Each end of a drone's centre wing is closed by a rib that holds the 0.8 mm skins in shape and carries a floating plug socket, which needs a 16 mm hole and a nut. The aerofoil has a chord of 805 mm, 116 thick with 16 of camber; measured from leading edge and chord line, a 50 x 100 mm spar passes at 215 aft and 12 up, a 40 x 60 mm spar at 525 and 14, the socket sits at 400 and 15, and a strap 32 x 0.8 mm lies inside the upper skin at 635. Air load on the rib is about 80 N at 5.7 g, but the face stands open to rain and knocks whenever the outer wing is off; 120 a year.

Handling and weather decide here, not the 80 N. Plywood would take up water at its open face, so I cut the rib from 3 mm 6061 sheet by laser.

The outline follows the inside of the skins, less 0.15 mm for glue, and stops 765 mm aft, where the section gets too thin to be worth filling. Close openings fit both spars, so the rib threads on from the end and is bonded to them. A shallow notch clears the strap.

The rest is opened up to save weight: one window in the nose, one behind the rear spar, and two round holes between the spars. The windows follow the skins and leave about 7 mm of rim. The second round hole leaves a wider rim, 16 mm. The socket's 16.3 mm hole lies in the metal between the two holes.

The part in FreeCAD (millimetres):

```python
"""End rib. x runs aft from the aircraft's nose, so the leading edge lies at x = 1675; y is the height over the chord line."""

import math
import FreeCAD as App
import Part
from FreeCAD import Vector

UPPER, LOWER = 1, -1
BOND = 0.15  # glue line
MORTISE_PLAY = 0.17
JOINT_Y = 1130
CENTRE_WALL = 0.8
EDGE = 1
ROOT = (1675, 805, 116, 16)
CENTRE = [(0, *ROOT, 34), (225, *ROOT, 34), (265, *ROOT, 16), (315, *ROOT, 5), (385, *ROOT, 0), (JOINT_Y + 10, *ROOT, 0)]
TRAILING_SEAM = 2310
MAIN_SPAR = (1890, 12, 50, 100, 5.5)  # x, height over the chord, wide, high, flange
REAR_SPAR = (2200, 14, 40, 60, 2)  # a plain tube
PLATE_T = 3
TIE_WEB = 17
HAT_WIDE = 30
HAT_BOND = 0.04
WING_STRAP = (32, 0.8)
RIB_END = 2440
WING_LOOM_X = 2075
SOCKET_Z = 15


def outline(points):
    return Part.Face(Part.makePolygon(points + points[:1]))


def window(x0, x1, y0, y1):
    return outline([Vector(x0, y0, 0), Vector(x1, y0, 0), Vector(x1, y1, 0), Vector(x0, y1, 0)])


def hole(x, y, d):
    return Part.Face(Part.Wire([Part.makeCircle(d / 2, Vector(x, y, 0))]))


def solve(f, lo, hi):
    """Where f changes sign between lo and hi."""
    rising = f(hi) > f(lo)
    for _ in range(32):
        mid = (lo + hi) / 2
        lo, hi = (lo, mid) if (f(mid) > 0) == rising else (mid, hi)
    return (lo + hi) / 2


def fullness(u):
    """Half thickness of a four-digit NACA section of thickness 1, at the share u of its chord."""
    return 5 * (0.2969 * math.sqrt(u) - 0.126 * u - 0.3516 * u**2 + 0.2843 * u**3 - 0.1036 * u**4)


def foil_point(row, u, face, depth=0):
    """x and z on the UPPER or LOWER face, that depth under the skin."""
    _, nose, chord, thick, camber, flare = row

    def skin(root):
        u = root * root
        h = thick * fullness(u) + EDGE * u
        return nose + chord * u + 0.05 * h * (1 - u) - flare * max(1 - 4 * u, 0) ** 2, 4 * camber * u * (1 - u) + face * h

    (x, z), (x1, z1) = skin(math.sqrt(u)), skin(math.sqrt(u) + 1e-5)
    step = face * math.hypot(x1 - x, z1 - z)
    return x + depth * (z1 - z) / step, z - depth * (x1 - x) / step


def foil_height(row, x, face, depth=0):
    return foil_point(row, solve(lambda u: foil_point(row, u, face, depth)[0] - x, 0, 1), face, depth)[1]


def foil_curve(row, face, depth, end=1.0):
    points = [foil_point(row, end * (k / 20) ** 2, face, depth) for k in range(21)]
    return [Vector(x, z, 0) for x, z in points]


def spline(points):
    curve = Part.BSplineCurve()
    curve.interpolate(Points=points, Parameters=[float(k) for k in range(len(points))])
    return curve


def rib_section(row, wall, x_end):
    """A rib's outline: its x is the aircraft's, its y the height over the chord."""
    end = (x_end - row[1]) / row[2]
    top, bottom = [foil_curve(row, face, wall + BOND, end) for face in (UPPER, LOWER)]
    top[0] = bottom[0] = (top[0] + bottom[0]) * 0.5
    return Part.Face(Part.Wire([spline(top).toShape(), Part.makeLine(top[-1], bottom[-1]), spline(bottom).toShape()]))


def mean_line(row, x):
    return (foil_height(row, x, UPPER) + foil_height(row, x, LOWER)) / 2


def lighten(row, x, web=11):
    return hole(x, mean_line(row, x), round(foil_height(row, x, UPPER) - foil_height(row, x, LOWER) - 2 * web))


def bay(row, x0, x1, web, r=6):
    """A window in a rib that follows both skins, its corners rounded."""
    edges, ends = [], []
    for face in (UPPER, LOWER):
        curve = spline([Vector(x, foil_height(row, x, face, web), 0) for x in (x0 + (x1 - x0) * k / 6 for k in range(7))])

        def centre(t):
            """Centre of a corner arc that touches the curve at t."""
            point, along = curve.getD1(t)
            return point + Vector(along.y, -along.x, 0).normalize() * (face * r)

        trim = []
        for x, inward, lo, hi in ((x0, r, 0, 3), (x1, -r, 3, 6)):
            t = solve(lambda t: centre(t).x - x - inward, lo, hi)
            c = centre(t)
            on_curve, on_side = curve.value(t), Vector(x, c.y, 0)
            middle = c + (on_curve + on_side - c * 2).normalize() * r
            edges.append(Part.Arc(on_curve, middle, on_side).toShape())
            ends.append(on_side)
            trim.append(t)
        edges.append(curve.toShape(trim[0], trim[1]))
    edges += [Part.makeLine(ends[0], ends[2]), Part.makeLine(ends[1], ends[3])]
    return Part.Face(Part.Wire(Part.sortEdges(edges)[0]))


PLAIN = CENTRE[-1]


def mortise(y0, y1, z0, z1):
    return window(y0 - MORTISE_PLAY, y1 + MORTISE_PLAY, z0 - MORTISE_PLAY, z1 + MORTISE_PLAY)


SOCKET_HOLE = 16.3


def inside_skin(row, x, face, depth):
    """A place inside the skin, on the line between two points HAT_WIDE apart along the chord: its origin, the way aft and the way inward."""
    front, rear = [Vector(edge, foil_height(row, edge, face, depth + HAT_BOND), 0) for edge in (x - HAT_WIDE / 2, x + HAT_WIDE / 2)]
    aft = (rear - front).normalize()
    return (front + rear) * 0.5, aft, Vector(aft.y, -aft.x, 0) * face


WING_STRAP_AT = inside_skin(PLAIN, TRAILING_SEAM, UPPER, CENTRE_WALL + HAT_BOND)


def skin_notch(place, points):
    origin, aft, inward = place
    return outline([origin + aft * x + inward * z for x, z in points])


def centre_rib(row):
    openings = [mortise(x - wide / 2, x + wide / 2, z - high / 2, z + high / 2) for x, z, wide, high, _ in (MAIN_SPAR, REAR_SPAR)]
    openings.append(skin_notch(WING_STRAP_AT, [(x * (WING_STRAP[0] / 2 + 0.5), z) for x, z in ((-1, -2), (-1, WING_STRAP[1] + BOND), (1, WING_STRAP[1] + BOND), (1, -2))]))
    return rib_section(row, CENTRE_WALL, RIB_END).cut(openings)


NOSE_BAY = (1705, 1838, 8)
TAIL_BAY = (2238, 2370, 8)

rib = centre_rib(PLAIN).cut([
    lighten(PLAIN, 1985),
    lighten(PLAIN, 2135, TIE_WEB),
    bay(PLAIN, *NOSE_BAY),
    bay(PLAIN, *TAIL_BAY),
    hole(WING_LOOM_X, SOCKET_Z, SOCKET_HOLE),
])

result = rib.Faces[0].extrude(Vector(0, 0, PLATE_T))
Part.show(result)
```
